A rubber lip closes each side of a ball bearing. This part carries the lip and fixes it in the standing outer ring. Heights count outward from the ring's shoulder, on which the part lies.

- Outer ring: a 55 mm opening, with a groove behind it 56.4 mm across, from 0 to 1.3 mm. The shoulder's inner edge is at 52.2 mm.
- Rubber is bonded to the part's inner edge and seals on a turning 39.7 mm land. It needs at least 3 mm of free radial length.
- A flinger turns 1.9 mm above the shoulder; the ball cage passes 0.7 mm below it.
- Regreasing pushes outward with about 0.1 bar, or 11 N.
- Two go in each bearing: 100,000 a year.

The part must enter through 55 mm and then fill a 56.4 mm groove, so it has to change shape at assembly. Soft DC01 sheet, 0.38 mm thick, allows that. It is blanked, drawn to a 54.8 mm cup, pierced, and phosphated so that rubber bonds to it.

Once it lies on the shoulder, its rim is rolled outward. The finished curl is 56.4 mm across and 1.3 mm high, so it fills the groove and hooks 0.7 mm behind the opening's edge all round. That is ample against 11 N. The bends have a 0.6 mm outside radius.

The 47 mm bore leaves 3.65 mm between steel and land for the rubber to flex in. The disc between bore and rim is flat, which gives the lip mould a plain face to shut on.

The part in CadQuery (millimetres):

```python
"""Seal washer. The seal's steel carrier; after fitting, its rim is rolled into the outer ring's groove, which the curl fills."""

import cadquery as cq

SEAL_GROOVE_D = 56.4
SEAL_GROOVE_W = 1.3
WASHER_T, WASHER_BORE, CURL_W, CURL_R = 0.38, 47, 1.2, 0.6

rim = SEAL_GROOVE_D / 2

# A round pressing of one thickness
pressing = (
    cq.Workplane("XZ")
    .polyline([
        (rim - CURL_W, SEAL_GROOVE_W),
        (rim, SEAL_GROOVE_W),
        (rim, 0),
        (WASHER_BORE / 2, 0),
        (WASHER_BORE / 2, WASHER_T),
        (rim - WASHER_T, WASHER_T),
        (rim - WASHER_T, SEAL_GROOVE_W - WASHER_T),
        (rim - CURL_W, SEAL_GROOVE_W - WASHER_T),
    ])
    .close()
    .revolve(360, (0, 0), (0, 1))
)

result = (
    pressing
    .edges("%CIRCLE").edges(cq.selectors.RadiusNthSelector(-1)).fillet(CURL_R)
    .edges("%CIRCLE").edges(cq.selectors.RadiusNthSelector(-2)).fillet(CURL_R - WASHER_T)
)
```
